We need the part that closes the back of a nutrunner's motor and carries a cable head that fitters turn by hand through 300° and then lock. From the motor tube's rear face (60 mm outside, 54 inside), a 53.9 mm plate stands out 9.35 mm with M3 threads at 6.5 mm, at 30°, 150° and 270°, and the rotor's tail reaches 20.5 mm; a 3 mm cable arrives over the tube 32.3 mm above the axis, through a rubber seal, beneath a cover whose end slopes from 3.9 mm ahead at 24.5 mm height to 11.5 mm ahead at 48.7. The head, 37 mm wide, rests 49 mm above the axis and turns about an upright line 9 mm behind the face on a 17.95 mm sleeve, whose 23 mm washer and circlip need a ceiling at 40 mm; its underside has a stop groove for a 5 mm pin at 14 mm radius. The motor's 400 V leads run up through the sleeve; the plate is bare aluminium and earthed. Oil mist, cable tugs, 150 a year.

Round motor and narrow tower have to merge, so the outline runs from a 60 mm circle by tangents to 37 mm at the head. It is milled from a block of 6061-T6 from both ends and anodised, which needs no casting tool at this volume.

A 54 mm bore, 24 mm deep, goes over the plate and clears the rotor's tail, with a 4 mm rear wall. Above it a room 33 mm wide, with its roof 40 mm over the axis, takes plugs, leads and the circlip. Its mouth is 1 mm larger all round, a seat for the seal's rim.

The front leans forward over the motor, parallel to the cover's end and about 0.4 mm from it.

The sleeve turns in a reamed 18 mm hole, 9 mm long. An M4 thread from the rear meets it, so a set screw can lock the head. A blind hole 6 mm deep takes the stop pin. Three countersunk holes fix the cap. Anodised all over, it would have no sure path to earth, though 400 V leads pass inside and hands touch it. So the three countersinks are masked over their full cones before it is anodised, and the screws bond it to the plate. The lower screw goes in without thread locker, which can insulate its thread; the upper two are set with it and keep the cap on if the lower one works loose. The upper cones are wider than the screws' heads, so a probe finds bare metal there: from it to the spindle's earth contact the bond is measured on every spindle, and again at each service, and may have 0.1 ohm at most.

CAD program (build123d, mm):

```python
"""Rear cap."""

from dataclasses import dataclass
from math import acos, atan2, cos, degrees, hypot, radians, sin, tan
from build123d import *

FORE = (-1, 0, 0)
AFT = (1, 0, 0)
DOWN = (0, 0, -1)
PITCH = {2.5: 0.45, 3: 0.5, 4: 0.7, 5: 0.8, 8: 1.25}  # ISO 261 coarse threads
FINE = 1  # pitch for diameters not listed above
DRILL_POINT = 118


def polar(r, angle):
    return r * cos(radians(angle)), r * sin(radians(angle))


@dataclass
class Drilling:
    """A hole: "plain", "reamed" or "tapped". A blind one ends in the drill's point; sink is its countersink's diameter."""

    at: tuple
    along: tuple
    d: float
    depth: float
    kind: str = "plain"
    blind: bool = False
    sink: float = 0

    @property
    def core(self):
        return round({"plain": self.d, "reamed": round(self.d) - (0.25 if self.d > 13 else 0.2), "tapped": self.d - PITCH.get(self.d, FINE)}[self.kind], 2)

    @property
    def core_depth(self):
        return self.depth + self.blind * {"plain": 0, "reamed": 0.6, "tapped": 2 * PITCH.get(self.d, FINE)}[self.kind]

    def seat(self, lift=0):
        return Plane(Vector(self.at) - Vector(self.along) * lift, z_dir=-Vector(self.along)).location

    def thread(self):
        return {"male": False, "d": self.d, "pitch": PITCH.get(self.d, FINE), "from": self.at, "to": Vector(self.at) + Vector(self.along) * self.depth}


def radial(x, across, angles, *hole, **more):
    return [Drilling((x, *polar(across / 2, a)), (0, *polar(-1, a)), *hole, **more) for a in angles]


CAP_X = 497.5
END_X = 525.5
MOTOR_D = 60
BORE_FIT = 0.02
CAP_L = END_X - CAP_X
SCREW_ANGLES = (30, 150, 270)
STATOR_D = 54
REAR_SCREW_X = 504
SINK_3 = 7.1
TOWER_HALF, SWIVEL_X, SWIVEL_Z, TOWER_EDGE = 18.5, 506.5, 49, 1
CAP_BROW, CAP_KNEE, CAP_DEPTH, SADDLE_D = -11.2, 13.5, 24, MOTOR_D + 0.4
CAP_ROOM = (33, 40, 4.2)  # width, roof, corner radius
BUNG_RIM = 1
BUNG_SEAT = -3
SLEEVE_D = 18
STOP_ORBIT = 14
STOP_ANGLE = 45
STOP_PIN = (5, 10)
SLEEVE_HOLE = Drilling((SWIVEL_X - CAP_X, 0, SWIVEL_Z), DOWN, SLEEVE_D, SWIVEL_Z - CAP_ROOM[1], "reamed", sink=SLEEVE_D + 1)
STOP_PIN_HOLE = Drilling(tuple(Vector(SLEEVE_HOLE.at) + polar(STOP_ORBIT, STOP_ANGLE)), DOWN, STOP_PIN[0] - BORE_FIT, 6, "reamed", True)
SWIVEL_LOCK = Drilling((CAP_L, 0, CAP_ROOM[1] + 3.7), FORE, 4, 10.3, "tapped")  # its screw clamps the sleeve
# The countersinks are masked from anodising, and the lower screw goes in without thread locker: they earth the cap
REAR_CAP_HOLES = [hole for angles, rise in ((SCREW_ANGLES[:2], 3.2), (SCREW_ANGLES[2:], 0))  # the upper countersinks run out in the tower's flanks
                  for hole in radial(REAR_SCREW_X - CAP_X, MOTOR_D + 2 * rise, angles, 3.4, 3.2 + rise, sink=SINK_3 + 2 * rise)]
STANDS, HANGS = (Align.CENTER, Align.CENTER, Align.MIN), (Align.CENTER, Align.CENTER, Align.MAX)


def cut_holes(holes):
    for hole in holes:
        with Locations(hole.seat(1.5)):
            Cylinder(hole.d / 2, hole.depth + 1.5, align=HANGS, mode=Mode.SUBTRACT)
        if hole.sink:
            with Locations(hole.seat(0.05)):
                Cone(0, hole.sink / 2 + 0.05, hole.sink / 2 + 0.05, align=HANGS, mode=Mode.SUBTRACT)
        if hole.blind:
            with Locations(hole.seat(-hole.core_depth)):
                Cylinder(hole.core / 2, hole.core_depth, align=STANDS, mode=Mode.SUBTRACT)
                Cone(0, hole.core / 2, hole.core / 2 / tan(radians(DRILL_POINT / 2)), align=HANGS, mode=Mode.SUBTRACT)


def cut_bore(d, x0, x1):
    with Locations(Plane.YZ.offset(x0)):
        Cylinder(d / 2, x1 - x0, align=STANDS, mode=Mode.SUBTRACT)


def tangent_point(point, centre, radius):
    """Where a line that comes down from point, on the right, touches the circle."""
    dy, dz = point[0] - centre[0], point[1] - centre[1]
    y, z = polar(radius, degrees(atan2(dz, dy) - acos(radius / hypot(dy, dz))))
    return centre[0] + y, centre[1] + z


def rear_cap_outline():
    y, z = tangent_point((TOWER_HALF, SWIVEL_Z), (0, 0), MOTOR_D / 2)
    with BuildSketch(Plane.YZ.offset(CAP_BROW)) as outline:
        with BuildLine():
            Polyline((y, z), (TOWER_HALF, SWIVEL_Z), (-TOWER_HALF, SWIVEL_Z), (-y, z))
            ThreePointArc((-y, z), (0, -MOTOR_D / 2), (y, z))
        make_face()
    return outline.sketch


def cap_room_outline(grow=0):
    width, roof, corner = CAP_ROOM
    with BuildSketch(Plane.YZ.offset(CAP_BROW)) as outline:
        RectangleRounded(width + 2 * grow, roof + grow, corner + grow, align=(Align.CENTER, Align.MIN))
    return outline.sketch


def cut_brow():
    """The brow leans forward over the motor."""
    with BuildSketch(Plane.XZ) as wedge:
        Polygon((0, -MOTOR_D), (0, CAP_KNEE), (CAP_BROW, SWIVEL_Z), (CAP_BROW, -MOTOR_D), align=None)
    extrude(wedge.sketch, MOTOR_D, both=True, mode=Mode.SUBTRACT)


with BuildPart() as cap:
    extrude(rear_cap_outline(), CAP_L - CAP_BROW, dir=AFT)
    chamfer(cap.edges().group_by(Axis.X)[-1].sort_by(Axis.Z)[:-1], TOWER_EDGE)
    cut_brow()
    cut_bore(SADDLE_D, CAP_BROW, 0)
    cut_bore(STATOR_D, 0, CAP_DEPTH)
    extrude(cap_room_outline(), CAP_DEPTH - CAP_BROW, mode=Mode.SUBTRACT)
    extrude(cap_room_outline(BUNG_RIM), BUNG_SEAT - CAP_BROW, mode=Mode.SUBTRACT)
    cut_holes([SLEEVE_HOLE, STOP_PIN_HOLE, SWIVEL_LOCK, *REAR_CAP_HOLES])

result = cap.part
```
